The pin we need links a switch's crank to the slider that carries its contacts. The crank is a steel plate 3.5 mm thick, to be pierced to suit, and the joint is permanent.

All depths count down from the crank's underside. The pin passes a frame plate and the cover through arc slots 9 mm wide, then enters a plastic shoe with an 8.2 mm bore. The shoe begins at 6.55 mm, and the floor beneath it lies at 12.35 mm. Above the crank 2.6 mm is free.

At assembly the whole mechanism is lowered, and the pin has to find the shoe's bore unseen. The shoe lies loose in a slot across the slider and can stand up to 2.5 mm out of line with the pin.

The springs push with up to 280 N across the pin. With a welded contact and a forced handle it is 1,410 N. The shoe turns on the pin by 46° at each stroke, greased, 16,000 times. Quantity: 30,000 a year.

One end is fixed for good and the other has to slip into a bore nobody can see. I cold head the pin from C10C and rivet its soft tail over the crank.

The body is 8 mm in diameter: it turns in the shoe's 8.2 mm bore and clears the 9 mm slots by 0.5 mm on each side. It is 12 mm long, so it enters the shoe by 5.45 mm and stays 0.35 mm off the floor. A 0.8 mm chamfer leads it into the bore if the two are within 0.9 mm of each other. The loose shoe can stand 2.5 mm off, so the chamfer alone does not find it: shoe and crank must be set in line with a gauge before the mechanism is lowered.

The tail is 6 mm thick, which leaves a shoulder to seat against the crank and keep the pin square. Its closed head is 1.8 mm high.

The push acts about 8.9 mm below the crank. In normal switching the tail would see 280 × 8.9 / 21.2 = 118 MPa, even if the shoulder carried nothing. The forced weld is five times as much, so there the shoulder has to take a good part of the bending. That case is to be tested.

The model, in CadQuery:

```python
"""Crank pin. z counts up from its lower end; the crank's underside lies at z = 12."""

import cadquery as cq

SIDES = (-1, 1)
CRANK_T = 3.5
CRANK_PIN_D, CRANK_PIN_L, CRANK_PIN_TAIL, CRANK_PIN_LEAD = 8, 12, 6, 0.8


def shoulder_rivet(d, length, tail, grips):
    """A pin from z = 0 to length; its tails (below, above) are riveted over plates of these thicknesses."""
    rivet = cq.Workplane("XY").circle(d / 2).extrude(length)
    for z, way, grip in zip((0, length), SIDES, grips):
        if grip:
            shank = cq.Workplane("XY", origin=(0, 0, z)).circle(tail / 2).extrude(way * grip)
            head = (
                cq.Workplane("XY", origin=(0, 0, z + way * grip))
                .circle(1.5 * tail / 2)
                .extrude(way * 0.3 * tail)
            )
            rivet = rivet.union(shank).union(head)
    return rivet


pin = (
    shoulder_rivet(CRANK_PIN_D, CRANK_PIN_L, CRANK_PIN_TAIL, (0, CRANK_T))
    .faces("<Z")
    .edges()
    .chamfer(CRANK_PIN_LEAD)
)

result = pin
```
